Each drive wheel of a robot vacuum hangs on the end of a short axle that carries 13 N at the tyre and up to 0.5 N m from a plastic gear, at 88 rpm in dusty rooms. Along the axis from the gearbox face, with the wheel on the minus side, two bronze bushes of 6 mm bore fill −1.3 to 2.7 and 10.7 to 14.7; the gear between them has a plain 5.92 mm bore, 7 mm long, that must end at 10.6 and can't be allowed to creep toward the wheel, and the wheel's hub, centred at −10, has a hexagonal socket that narrows from 5.22 mm across flats at −3 to 5.03 mm at −13, closed by a 2 mm web with a 0.5 mm washer and an M3 × 8 screw. 200,000 are needed a year.

At 200,000 a year, a stepped pin with a hexagon is a cold-heading job: C10C steel, headed to shape, knurled, drilled, tapped and zinc coated.

The journals are 5.96 mm, which leaves 0.04 mm in the bushes. Between them a knurled 6 mm band grips the gear's 5.92 mm bore. A collar, 7.5 mm across and 0.8 thick, stops the gear at 3.6 mm and puts its other end at 10.6. Collar and gear each stay 0.1 mm from a bush, so the axle floats 0.2 mm.

The wheel end is a hexagon of 5 mm across flats and 10 mm long. It is tapped M3 for 7.5 mm; the screw enters 5.5. Taking only the 5 mm circle inside the flats, less the 3 mm thread, 0.5 N m gives about 23 MPa of shear, which is low for this steel. A 0.4 mm chamfer leads the inner end into its bush.

The part in CadQuery (millimetres):

```python
"""Axle. Hexagon for the wheel, journals for 6 mm bushes, a knurl under the gear and a collar for it to stop on; tapped M3."""

import math
import cadquery as cq

GEAR_Z = 2.8
COVER_BUSH_Z = 10.7

AXLE_D, AXLE_HEX, AXLE_Z, AXLE_COLLAR = 6, 5, (-13, -3, 14.3), (7.5, 0.8)
AXLE_TAP, AXLE_DRILL, AXLE_KNURL = 7.5, 9.5, (GEAR_Z + AXLE_COLLAR[1], COVER_BUSH_Z - 0.5)


def disc(d, z0, z1):
    return cq.Workplane("XY", origin=(0, 0, z0)).circle(d / 2).extrude(z1 - z0)


def hexagon(flats, z0, z1):
    return cq.Workplane("XY", origin=(0, 0, z0)).polygon(6, 2 * flats / math.sqrt(3)).extrude(z1 - z0)


end, shoulder, tail = AXLE_Z
bore = (
    cq.Workplane("XZ")
    .polyline([
        (0, end),
        (1.5, end),
        (1.5, end + AXLE_TAP),
        (1.25, end + AXLE_TAP),
        (1.25, end + AXLE_DRILL),
        (0, end + AXLE_DRILL + 0.75),
    ])
    .close()
    .revolve(360, (0, 0), (0, 1))
)

axle = (
    disc(AXLE_D - 0.04, shoulder, tail)
    .faces(">Z").edges().chamfer(0.4)
    .union(disc(AXLE_D, *AXLE_KNURL))
    .union(disc(AXLE_COLLAR[0], GEAR_Z, AXLE_KNURL[0]))
    .union(hexagon(AXLE_HEX, end, shoulder))
    .cut(bore)
)

result = axle
```
